- Ends the wire liner inside a welding torch's power joint, leads new wire into it, and lets the shielding gas past.
- Datum: the end of the neck's copper tube, on the torch axis. The tube's mouth is widened to 7.5 mm.
- Above it is a bore of 8 mm, which begins 0.5 mm above the tube's end and is closed 7 mm above that end by a step to 7 mm diameter.
- Liner: coiled steel, 3.1 mm outside and 1.6 mm inside, coming up out of the tube. It must not slip back.
- Wire: 1.2 mm, fed from above, with an end that may be off centre by 1 mm or more.
- Gas flows downward past the part, about 20 litres a minute.
- Volume: 300 a year, with more as spares.

Wire, liner and gas all share an 8 mm bore. The nipple is 7.9 mm across, so the bore centres it, and 6.5 mm long, so it sits between tube and step with 0.5 mm to spare.

From above, a 60° funnel narrows from 4.2 mm to 1.5 mm and catches wire that arrives off centre. The 1.5 mm throat is narrower than the liner's 1.6 mm, so the wire's end cannot catch on the first coil. From below, a 3.2 mm socket, 3.5 mm deep, takes the liner and is crimped on it. A 3.1 mm socket would have no clearance round the 3.1 mm liner, which might not go in; the crimp closes the extra 0.1 mm.

Two flats, 5 mm apart over the whole length, open about 13 mm² for the gas. They leave 0.9 mm of wall round the socket, thin enough to crimp. Brass C360 turns quickly from bar; the flats are then milled. It takes cold forming poorly, though, and may crack in the crimp, so the finished nipples must be annealed before they are crimped.

CAD program (CadQuery, mm):

```python
"""Liner nipple."""

import math
import cadquery as cq

NIPPLE_D = 8
NIPPLE_L = 6.5
NIPPLE_FLATS = 5
NIPPLE_SOCKET = 3.5
FUNNEL = (4.2, 1.5, 60)
LINER_SEAT = 3.2  # the liner is 3.1 outside; the crimp closes the gap
EDGE = 0.3

FUNNEL_L = (FUNNEL[0] - FUNNEL[1]) / 2 / math.tan(math.radians(FUNNEL[2] / 2))
OUTSIDE_R = (NIPPLE_D - 0.1) / 2

# Half section: chamfered outside, then the funnel, the bore and the liner's socket
piece = (
    cq.Workplane("XZ")
    .polyline([
        (LINER_SEAT / 2, 0),
        (OUTSIDE_R - EDGE, 0),
        (OUTSIDE_R, EDGE),
        (OUTSIDE_R, NIPPLE_L - EDGE),
        (OUTSIDE_R - EDGE, NIPPLE_L),
        (FUNNEL[0] / 2, NIPPLE_L),
        (FUNNEL[1] / 2, NIPPLE_L - FUNNEL_L),
        (FUNNEL[1] / 2, NIPPLE_SOCKET),
        (LINER_SEAT / 2, NIPPLE_SOCKET),
    ])
    .close()
    .revolve(360, (0, 0), (0, 1))
)

# Two flats for the spanner
flats = (
    cq.Workplane("XY")
    .workplane(offset=-2)
    .rect(NIPPLE_FLATS, NIPPLE_D + 4)
    .extrude(NIPPLE_L + 4)
)

result = piece.intersect(flats)
```
